Above a simulator's round mirror chamber sits a sloping crown that a crane lifts off for service. It is made up of equal sectors side by side; we want one of them, 108 a year.

Take the chamber's upright axis, and the plane of its rim, as datum.
- Lower edge: on the rim, at 3,196 mm radius. Just inside it the sector is welded to a flat aluminium flange, 10 mm thick, that reaches from 3,090 mm radius out to the sector's underside and is screwed onto the rim.
- Upper edge: against a flat half-round aluminium lid, 4 mm thick, of 1,490 mm radius, with its underside 795 mm up.
- Sides: neighbouring sectors, in upright planes 21.33° apart, joined for good and light-tight.
- Below: the mirror's top edge, at 2,852 mm radius and 145 mm up. Keep at least 30 mm above it. The frame behind the mirror has its top outer corners at 2,941 mm radius and 115 mm up, and is set by up to 5 mm either way; stay clear of it.

The lid and what hangs from it weigh about 150 kg, and shake at up to 0.8 g upright.

A straight slope from rim to lid would pass the mirror's edge at 344 × 795 / 1,706 = 160 mm, only 15 mm clear. So I bow the sector upward by 40 mm at mid-length, which brings the clearance to about 40 mm. The frame's corners, which a straight slope would clear by only 255 × 795 / 1,706 − 115 = 4 mm, get about 25 mm, enough for their 5 mm of setting. The bow also curves the sheet both ways, which makes it stiffer than a plain cone.

The load is small. At 0.8 g the lid weighs on its rim with 150 × 9.81 × 1.8 = 2.65 kN over π × 1.49 = 4.68 m, or 0.57 N/mm. Where the slope is flattest, 21° at the lid, that is 1.6 N/mm along the sheet, or 0.4 N/mm² at 4 mm. I keep 4 mm to match the lid for welding, and so that the sheet doesn't drum.

Double curvature calls for stretch-forming, and 108 equal pieces a year pay for the tool. 5052-H32 forms and welds well. The blank is laser-cut, stretched and trimmed. Each sector is 0.5 mm narrower than its pitch at the rim, which leaves a gap for a butt weld that also keeps light out.

The part in build123d (millimetres):

```python
"""Crown sector. z runs up the axis of the mirror chamber, here called the drum; its rim, the brief's datum, lies at z = 3185."""

import math
from build123d import *

SKIN = 4
ROOT_GAP = 0.1
BUTT_GAP = 0.5
DRUM_R = 3200
DRUM_C = 3030
DRUM_Z = (1685, 3185)
DRUM_ARC = 192
DRUM_SECTORS = 9
DRUM_PITCH = DRUM_ARC / DRUM_SECTORS
CROWN_R = 1490
ROOF_TOP = 3980


def cos(angle):
    return math.cos(math.radians(angle))


def leg_of(radius, other):
    return math.sqrt(radius**2 - other**2)


def sphere_at(radius, z, centre=DRUM_C):
    return leg_of(radius, z - centre), z


def swept(section, arc):
    """Revolves a (radius, z) section about z, evenly to both sides of +x."""
    return revolve(Rot(0, 0, -arc / 2) * (Plane.XZ * section), Axis.Z, arc)


def crown_line(drop=0.0):
    """Three points of the crown's arc, from the drum's rim to the lid."""
    rim = sphere_at(DRUM_R, DRUM_Z[1])
    return [(r, z + SKIN - drop) for r, z in (rim, ((rim[0] + CROWN_R) / 2, (rim[1] + ROOF_TOP) / 2 + 40), (CROWN_R + ROOT_GAP, ROOF_TOP))]


CROWN_DROP = SKIN / cos(25)  # upright thickness of the 4 mm sheet at its mean slope; the solid is thus 3.85 thick at the rim and 4.13 at the lid

outer, inner = crown_line(SKIN - CROWN_DROP - ROOT_GAP), crown_line(SKIN - ROOT_GAP)
with BuildSketch() as section:
    with BuildLine():
        ThreePointArc(*outer)
        ThreePointArc(*inner)
        Line(outer[0], inner[0])
        Line(outer[2], inner[2])
    make_face()
with BuildPart() as part:
    swept(section.sketch, DRUM_PITCH - math.degrees(BUTT_GAP / DRUM_R))

result = part.part
```
